The rotor of a small blower motor turns at 18,000 rpm. At each end of its magnet a ring keeps the bearing at its distance and offers metal that can be drilled away for balancing. Two per motor, so 2,000 a year.

- Shaft: Ø5.006, ground.
- Magnet: Ø16, with a 5.1 mm bore, glued to the shaft.
- Bearing 625: 9 mm from the magnet's end. Only its inner ring, up to Ø8.5, may be touched.
- Fixed coil ends surround this space. They start at Ø19.7 and reach 7 mm from the magnet's end.
- The ring must not slip or creep on the shaft, and must not draw the magnet's field aside.

Steel would lead the magnet's field round its end, so the ring is brass, which is also quick to turn and drills cleanly for balancing.

It has two steps. Against the magnet lies a collar, Ø14 and 4 mm long: wide enough to cover the magnet's glued bore and to give a band of about 3 mm for balancing holes, yet nearly 3 mm clear of the coils. From there a Ø7.5 hub runs on to 9 mm and meets the bearing's inner ring alone, inside the permitted 8.5.

The bore is Ø4.98. On the 5.006 shaft that is 0.026 mm of interference, so the ring is pressed on and needs neither key nor glue. All its faces are round or flat, so it comes off a bar lathe complete.

The model, in build123d:

```python
"""Blower ring. Spaces a bearing from the magnet, and is drilled to balance the rotor."""

from build123d import *

PRESS = 0.02  # interference of a pressed seat
BLOWER_SHAFT_D = 5
BLOWER_END_ROOM = 9
BLOWER_RING = [(14, 0), (14, 4), (7.5, 4), (7.5, BLOWER_END_ROOM)]


def outline(points, plane=Plane.XY, radius=0):
    with BuildSketch(plane) as sketch:
        turn = sum(a[0] * b[1] - a[1] * b[0] for a, b in zip(points, [*points[1:], points[0]]))
        Polygon(*(points if turn > 0 else points[::-1]), align=None)
        if radius:
            fillet(sketch.vertices(), radius)
    return sketch.sketch


def turned(profile, mode=Mode.ADD):
    """Revolves a profile of (diameter, z) about z; it is closed along the axis, and a third number rounds a corner."""
    with BuildSketch(Plane.XZ) as section:
        add(outline([(0, profile[0][1]), *((d / 2, z) for d, z, *_ in profile if d), (0, profile[-1][1])]))
        for d, z, radius in (corner for corner in profile if len(corner) == 3):
            fillet(section.vertices().sort_by_distance((d / 2, z))[0], radius)
    return revolve(section.sketch, Axis.Z, mode=mode)


def holes(d, places, z0, z1):
    """Holes along z at places (x, y)."""
    add([Solid.make_cylinder(d / 2, z1 - z0, Plane((x, y, z0))) for x, y in places], mode=Mode.SUBTRACT)


with BuildPart() as part:
    turned(BLOWER_RING)
    holes(BLOWER_SHAFT_D - PRESS, [(0, 0)], 0, BLOWER_END_ROOM)

result = part.part
```
